An optical sensor, a cylinder of 102 diameter weighing 2.4 kg, hangs beside a round hull of 173. The saddle sits between them. Heights run from the top of the foam jacket below; radii from the hull's axis, in mm.

The sensor's axis is parallel to the hull's, at radius 150. It has two M4 threads, 10 deep, facing the hull at heights 78 and 118. Two steel bands round hull and sensor, at heights 35 and 147, pull them together. Under each band the hull wears a rubber liner, 1 thick and 16 wide. A pin of 4 diameter stands 6 out of the hull at height 147 and must stop the sensor from sliding or turning.

The hull is anodised aluminium, which must not be scratched. It shrinks at depth. Sea water at 200 bar, knocks on deck. We build 60 a year.

Against an anodised hull I want a plastic that sea water leaves alone and that mills cleanly. Black acetal does that.

The block is 70 wide and 151 high, with a hollow on each side. The hull side has a radius of 87.5, so it bears on the two liners and not on the anodising. The other side fits the sensor's 51 mm radius over a width of 63 mm, which steadies it against rocking. Between the hollows 11.5 mm remains at the middle and about 30 at the edges.

The block starts 6 mm above the foam and spans both liners, so each band pulls over solid material.

Two M4 screws go in from the hull side. Their 8 mm counterbores put the heads nearly 2 mm below the hollow, clear of the hull. A blind hole of 4.2 takes the pin, with a little play so that the saddle drops on easily.

The part in CadQuery (millimetres):

```python
"""Sensor saddle.

The hull's axis is z, and x points to the sensor. z = 0 is the block's underside, 6 above the foam's top.
FOAM_Z, CLUSTER_BAND_Z, SADDLE_Z and SADDLE_PIN_Z count from the product's foot, 1515 below the foam's top.
"""

import cadquery as cq

CLEAR = {2.5: 2.9, 3: 3.4, 4: 4.5, 5: 5.5, 6: 6.6}
HULL_R = 86.5
FOAM_Z, FOAM_H, FOAM_COUNT, CROWN_H = 1105, 140, 2, 130
Z_CROWN = FOAM_Z + FOAM_COUNT * FOAM_H
Z_FOAM_TOP = Z_CROWN + CROWN_H
CLUSTER_AT = 150
CLUSTER_R = 51
CLUSTER_BAND_Z, CLUSTER_SEAT_R = (1550, 1662), HULL_R + 1  # bands and saddle bear on neoprene liners
SADDLE_W, SADDLE_Z, SADDLE_H, SADDLE_REACH = 70, Z_FOAM_TOP + 6, 151, (80, 110)  # it stands clear of the foam
SADDLE_PIN_Z = CLUSTER_BAND_Z[1]
SADDLE_PIN_D = 4
SADDLE_PIN_L = 12

SADDLE_SCREW_Z, SADDLE_SCREW_X = (72, 112), CLUSTER_SEAT_R + 4

near, far = SADDLE_REACH
saddle = (
    cq.Workplane("XY")
    .center((near + far) / 2, 0)
    .rect(far - near, SADDLE_W)
    .extrude(SADDLE_H)
    .cut(cq.Workplane("XY").circle(CLUSTER_SEAT_R).extrude(SADDLE_H))
    .cut(cq.Workplane("XY").center(CLUSTER_AT, 0).circle(CLUSTER_R).extrude(SADDLE_H))
)

# Screw and pin holes run outward from the hull's side; local x is z.
saddle = (
    saddle.copyWorkplane(cq.Workplane("ZY", origin=(HULL_R, 0, 0)))
    .pushPoints([(z, 0) for z in SADDLE_SCREW_Z])
    .cboreHole(CLEAR[4], 8, SADDLE_SCREW_X - HULL_R, depth=CLUSTER_AT - CLUSTER_R - HULL_R + 0.5)
    .pushPoints([(SADDLE_PIN_Z - SADDLE_Z, 0)])
    .hole(SADDLE_PIN_D + 0.2, SADDLE_PIN_L / 2 + 1)
)

result = saddle
```
